Eight memory packages sit in a row on a circuit board and must pass their heat to a flat aluminium wall facing them. Design what fills the gap.

Each package is 12 mm along the row and 18 mm across, gives off 0.8 W, and repeats every 19.2 mm. The row is therefore 146.4 mm long overall. The wall lies 1.0 mm from the package tops. Tolerances can open that gap by up to 0.4 mm.

The wall is screwed down after the filler is laid in, and must not load the solder joints hard. The filler has to stay in place by itself during assembly and must not conduct electricity. Allow no more than 3 K between package and wall at the nominal gap. Each drive has two such rows, so we need 200,000 a year.

A soft, ceramic-filled silicone sheet of 3 W/mK insulates, sticks by its own tack and follows the uneven package tops.

I use one strip for all eight packages, 146.4 x 18 mm, the exact outline of the row. Eight separate pads would save the material over the 7.2 mm spaces but take eight placements.

The thickness is 1.5 mm. In the 1.0 mm gap it is squeezed by 0.5 mm, a third of its height. If the gap opens by the full 0.4 mm, 0.1 mm of squeeze is left and contact holds, provided the sheet has its full thickness. Stock sheet commonly varies by 10%, and at 1.35 mm it would leave 0.05 mm of air. The order must therefore set a least thickness of 1.45 mm, which keeps 0.05 mm of squeeze.

Heat per package crosses 1.0 mm over 12 x 18 = 216 mm². That is 1.5 K/W, or 1.2 K at 0.8 W.

The strip is die-cut from sheet ordered at no less than 1.45 mm, with 0.5 mm corner radii.

CAD program (OpenSCAD, mm):

```openscad
// Flash pad.

$fn = 96;

pad_r = 0.5;
// soft thermal pad, free size; it is squeezed by about 0.5
length = 146.4;
width = 18;
thickness = 1.5;

linear_extrude(thickness)
    offset(r = pad_r)
        square([length - 2 * pad_r, width - 2 * pad_r], center = true);
```
